The position sensor of a servo must follow the output shaft with no lost motion, because any play here becomes steering error. Your piece joins the two.

The output shaft has a socket in its foot: 4.2 mm round with one flat 1.5 mm from the axis, corners rounded by 1.1 mm, 2.4 mm deep, and a 2.9 mm hollow above it. The sensor's shaft is 2.4 mm round with a flat 0.7 mm from the axis. It comes up from below on the same axis and ends 2.0 mm inside the socket. Both flats face the same way.

Torque is only the sensor's friction, over 90° each way. The output shaft is lowered onto the sensor blind, perhaps a little turned, and must not fit the wrong way round. We build 20,000 servos a year.

Clearance fits would leave play, and tight fits all round would need precision that a tiny moulding lacks. So the body is loose by 0.05 mm on its round faces, and small ribs take up the rest: four outside and two inside, each 0.04 mm proud of the surface it meets. They crush on assembly and hold without play. Acetal, injection moulded, is tough enough to crush without cracking.

The piece fills the socket's 2.4 mm depth. Flats outside and inside allow only one turn about the axis. They don't stop the piece from going into the socket upside down, which would leave the sensor's shaft without its funnel, so after pressing, the funnel's 3.3 mm mouth must show at the output shaft's foot, not the plain 2.5 mm hole. A funnel 0.4 mm deep at the lower end catches the sensor's shaft and turns its flat into line, while the upper end tapers to enter the socket.

The ribs have no draft, so they grip along their length. Walls are about 0.8 mm.

The model, in CadQuery:

```python
"""Coupler. Its ribs are crushed in the gear's socket and on the sensor's shaft, so the sensor follows without play.
The funnel at z = 0 turns the sensor's flat into line."""

import math
import cadquery as cq

DEEP_DRAFT = 0.5
EDGE_R = 0.15
BUSH_LEAD_IN = 0.2
SOCKET_D, SOCKET_FLAT, SOCKET_R, SOCKET_H = 4.2, 1.5, 1.1, 2.4
COUPLER_PLAY, COUPLER_CRUSH, COUPLER_FUNNEL = 0.05, 0.04, 0.4
COUPLER_RIB_R, COUPLER_RIB_ANGLE, COUPLER_RIB_Y = 0.25, 135, 0.7  # ribs outside and inside take up all play
POT_SHAFT_D = 2.4
POT_FLAT = 0.7


def polar(r, degrees):
    return r * math.cos(math.radians(degrees)), r * math.sin(math.radians(degrees))


def flatted(d, flat, z=0, corner=0):
    """A circle with one flat, which faces +x at that distance from its centre."""
    r = d / 2
    y = math.sqrt((r - corner) ** 2 - (flat - corner) ** 2)  # where the flat ends
    scale = r / (r - corner)
    arc_x, arc_y = scale * (flat - corner), scale * y  # where the circle ends
    outline = cq.Workplane("XY", origin=(0, 0, z)).moveTo(flat, -y).lineTo(flat, y)
    if corner:
        outline = outline.tangentArcPoint((arc_x, arc_y), relative=False)
    outline = outline.threePointArc((-r, 0), (arc_x, -arc_y))
    if corner:
        outline = outline.tangentArcPoint((flat, -y), relative=False)
    return outline.close()


def socket_outline(grow=0, z=0):
    return flatted(SOCKET_D + 2 * grow, SOCKET_FLAT + grow, z, SOCKET_R + grow)


def loft(*outlines):
    return cq.Workplane(obj=cq.Solid.makeLoft([o.val() for o in outlines]))


inside, proud = POT_SHAFT_D + 2 * COUPLER_PLAY, COUPLER_CRUSH - COUPLER_RIB_R
outline = lambda grow, z=0: socket_outline(grow - COUPLER_PLAY, z)
coupler = loft(outline(0), outline(-SOCKET_H * math.tan(math.radians(DEEP_DRAFT)), SOCKET_H))
coupler = coupler.cut(flatted(inside, POT_FLAT).extrude(SOCKET_H))

# the ribs have no draft
for ribs in (
    [polar(SOCKET_D / 2 + proud, side * COUPLER_RIB_ANGLE) for side in (-1, 1)],
    [(SOCKET_FLAT + proud, side * COUPLER_RIB_Y) for side in (-1, 1)],
    [polar(POT_SHAFT_D / 2 - proud, side * COUPLER_RIB_ANGLE) for side in (-1, 1)],
):
    coupler = coupler.union(cq.Workplane("XY").pushPoints(ribs).circle(COUPLER_RIB_R).extrude(SOCKET_H))

funnel = loft(*[flatted(inside + 2 * grow, POT_FLAT + grow, COUPLER_FUNNEL - grow) for grow in (COUPLER_FUNNEL, -EDGE_R)])
coupler = coupler.cut(funnel)
coupler = coupler.intersect(
    loft(outline(SOCKET_H / 2 - BUSH_LEAD_IN), outline(-BUSH_LEAD_IN, SOCKET_H))  # lead-in for the socket
)

result = coupler
```
